We need an end stop for the suspension's guide rods, one at each end of every rod, 480 a year.

The rod is 16 mm, with a circlip in a groove 15.2 mm across; the clip reaches about 19.6 mm across and backs the part up. On the other face sits a rubber ring, 26 mm outside, which the end of a sliding bush strikes when the suspension runs out of travel. At the upper end a coil spring also pushes on that face: 33.5 mm outside, 2 mm wire, up to 62 N. The bush inside the spring is 28 mm across and keeps the coils centred.

If the suspension bottoms out, a rod may take a quarter of a 120 kg robot, about 300 N. The place is under the covers but sees damp floors. The fitters should not have to tell upper from lower.

A flat washer does the whole job, because the bush already centres the spring and no rim is needed. It is laser cut from 1.5 mm stainless 304, which needs no plating on a damp floor, and tumbled so that its edges do not cut the rubber ring or the fitter.

The outside is 35 mm, so the 33.5 mm spring rests on it all round with 0.75 mm to spare. The bore is 16.3 mm: it slides over the rod easily, yet leaves the circlip more than 1.5 mm of face to bear on.

The spring pushes about 6 mm outside the clip, 62 N × 6 mm = 0.4 N m spread round the ring, which is little for this sheet. The 300 N stop load comes through the rubber ring, close to the clip, and bends it hardly more. Both faces are alike, so the same piece fits either end.

The model, in CadQuery:

```python
"""Spring seat."""

import cadquery as cq

ROD_D = 16
SPRING_SEAT_D = 35
SPRING_SEAT_T = 1.5
SEAT_BORE = ROD_D + 0.3

seat = (
    cq.Workplane("XY")
    .circle(SPRING_SEAT_D / 2)
    .circle(SEAT_BORE / 2)
    .extrude(SPRING_SEAT_T)
)

result = seat
```
